We need a pivot on which the end of a bicycle's seatstay can turn about 6 degrees as the rear suspension moves. There is one on each side, so 40,000 a year.

Measure inward from the dropout's inner face. The dropout is 5 mm thick with an 8.2 mm hole, and a standard M8 x 16 button-head screw with a thread-locking patch comes through it from outside. The seatstay carries a plastic bush, 6.5 mm long with a 12.25 mm bore and 16.1 mm across, tapering to 15.3 mm at its inner end, which needs 0.25 mm of play at each end and must not come off inward. On the left the brake rotor turns 13.5 mm from the dropout's face. On the right the chain comes within 5 mm of that face in top gear, but passes 23 mm below the pivot's axis.

At full bump each side carries 1.1 kN across the pivot. Road salt and wet sand get everywhere here. It must be possible to hold the part while the screw is tightened.

A sleeve nut does the whole job: the screw draws it hard against the dropout, and the bush turns on its outside.

The body is 12 mm in diameter, which leaves 0.25 mm in the bush. It is 7 mm long: 6.5 mm of bush and the two gaps. The head is a hexagon, 18 mm across flats, so it covers the bush's end and takes a spanner. I keep it 3 mm thick. The part then reaches 10 mm inward and leaves 3.5 mm to the rotor; the screw's tip stands 1 mm further in and still clears it by 2.5 mm. On the right the head's corners reach 10.4 mm from the axis, so the chain passes 12.6 mm below them.

The M8 thread starts 3.5 mm inside the mouth, behind a plain 8.4 mm bore. That gives the short screw some length to stretch, which helps it to stay tight, and still leaves 6.5 mm of thread.

At 40,000 a year cold heading pays. The blank is headed in C10C steel, trimmed to the hexagon, drilled and tapped, then zinc plated against the salt.

The model, in CadQuery:

```python
"""Stay sleeve. A sleeve nut: its screw draws it against the dropout, and the seatstay turns on it.

z = 0 is the underside of the head; the dropout's inner face is at z = -7, and z points inward."""

import math

import cadquery as cq

CLEAR = {5: 5.5, 6: 6.6, 8: 8.4, 10: 10.2}  # clearance holes
SLEEVE_D = 12
BUSH_RIM = 2
END_PLAY = 0.25
STAY_BUSH_L = 4.5
SLEEVE_HEX = (18, 3)

STAY_SLEEVE_L, SLEEVE_MOUTH = STAY_BUSH_L + BUSH_RIM + 2 * END_PLAY, 3.5  # the plain mouth gives the screw a length to stretch

result = (
    cq.Workplane("XY")
    .polygon(6, SLEEVE_HEX[0] / math.cos(math.pi / 6))
    .extrude(SLEEVE_HEX[1])
    .faces("<Z")
    .workplane()
    .circle(SLEEVE_D / 2)
    .extrude(STAY_SLEEVE_L)
    .faces("<Z")
    .workplane()
    .cboreHole(8, CLEAR[8], SLEEVE_MOUTH)
)
```
